The working cylinder of a small air motor that drives a knife, clamped in a stack of round pieces. Heights are from its lower end, radii and angles from its axis.

- Piston: 20 mm nominal, 9 long, running between 4 and 21. It must turn on trapped air and not strike its bumpers.
- Bumpers: 20.2 mm washers, 2 thick, from 2 to 4 and from 21 to the upper end at 23. Below the lower one, a 19.985 mm flange centres the cylinder.
- Air comes from above at radius 12.2: at 0° and 180° for the lower side, at 90° and 270° for the upper.
- Two more lines pass right through at 120° and 240°.
- A 2 mm dowel at each end, radius 12, 210°, reaching in 4 mm at most.
- A clamping tube encloses it. From 3 up its bore is 28.8 mm and closes any side holes; below that it is wider and closes none.
- 8 bar, oiled air, over 7,000 strokes a minute.
- 400 a year.

Everything must fit between a 20 mm bore and a 28.8 mm tube, so the air runs inside the wall. The outside is 28.77 mm, which leaves 4.4 mm of wall. Ducts of 2.5 mm lie in its middle with about 0.9 mm of metal on each side. That is thin, but at 8 bar it carries little.

Ports of 1.7 mm, two for each side of the piston, are drilled from outside through the ducts into the bore. The surrounding tube shuts their outer ends. The ports' edges stand 0.7 mm from the lower bumper and 1 mm from the upper one. The piston covers them before it arrives and is turned by the air it traps.

The dowel holes are 2.05 mm and 5 deep, one at each end, and keep the ducts in line with their neighbours.

Stainless 420 is turned and drilled soft, then hardened and ground inside and out, because the fast piston would wear a soft bore. Both ends are ground flat as well, since they seal the air lines against their neighbours without gaskets.

The part in FreeCAD (millimetres):

```python
"""Cylinder."""

from math import cos, radians, sin

import FreeCAD as App
import Part
from FreeCAD import Vector

UP = Vector(0, 0, 1)
DOWN = Vector(0, 0, -1)


def polar(r, angle, z):
    return Vector(r * cos(radians(angle)), r * sin(radians(angle)), z)


SLIP = 0.03
BORE = 20
STACK_D = 28.8
DUCT_R = 12.2
DUCT_D = 2.5
PORT_D = 1.7
LOW_CUSHION, TOP_CUSHION = 0.7, 1  # from the bumpers to the ports' edges
LOW_ANGLES = (0, 180)
TOP_ANGLES = (90, 270)
SUPPLY_ANGLE = 120
PILOT_ANGLE = 240
PIN_ANGLE = 210
BUMPER = (BORE + 0.2, 9, 2)
STACK_PIN, PIN_R = (2, 10), 12  # two dowels in the cylinder's wall clock the ducts; the clamping tube centres and clamps the stack
BUMPER_Z = (2, 21)
CYLINDER_L = BUMPER_Z[1] + BUMPER[2]
PORTS = [(a, BUMPER_Z[0] + BUMPER[2] + LOW_CUSHION + PORT_D / 2) for a in LOW_ANGLES]
PORTS += [(a, BUMPER_Z[1] - TOP_CUSHION - PORT_D / 2) for a in TOP_ANGLES]


def turned_ring(outer_r, inner_r, length, outer_edge, inner_edge):
    """Revolves a ring with chamfered corners about z."""
    points = [
        Vector(inner_r + inner_edge, 0, 0),
        Vector(outer_r - outer_edge, 0, 0),
        Vector(outer_r, 0, outer_edge),
        Vector(outer_r, 0, length - outer_edge),
        Vector(outer_r - outer_edge, 0, length),
        Vector(inner_r + inner_edge, 0, length),
        Vector(inner_r, 0, length - inner_edge),
        Vector(inner_r, 0, inner_edge),
    ]
    section = Part.Face(Part.makePolygon(points + points[:1]))
    return section.revolve(Vector(0, 0, 0), UP, 360)


def drill(at, way, d, depth):
    """A blind hole with its drill point."""
    hole = Part.makeCylinder(d / 2, depth, at, way)
    point = Part.makeCone(d / 2, 0, 0.3 * d, at + way * depth, way)
    return hole.fuse(point)


cylinder = turned_ring((STACK_D - SLIP) / 2, BORE / 2, CYLINDER_L, 0.2, 0.3)

# ducts from the top down to the ports
for a, z in PORTS:
    cylinder = cylinder.cut(drill(polar(DUCT_R, a, CYLINDER_L), DOWN, DUCT_D, CYLINDER_L - z + 1))

# supply and pilot ducts, right through
for a in (SUPPLY_ANGLE, PILOT_ANGLE):
    cylinder = cylinder.cut(Part.makeCylinder(DUCT_D / 2, CYLINDER_L, polar(DUCT_R, a, 0), UP))

# dowel holes in both ends
for z, way in ((0, UP), (CYLINDER_L, DOWN)):
    cylinder = cylinder.cut(drill(polar(PIN_R, PIN_ANGLE, z), way, STACK_PIN[0] + 0.05, 5))

# radial ports, from outside through the ducts into the bore
for a, z in PORTS:
    cylinder = cylinder.cut(Part.makeCylinder(PORT_D / 2, 5.5, polar(STACK_D / 2, a, z), polar(-1, a, 0)))

result = cylinder
Part.show(result)
```
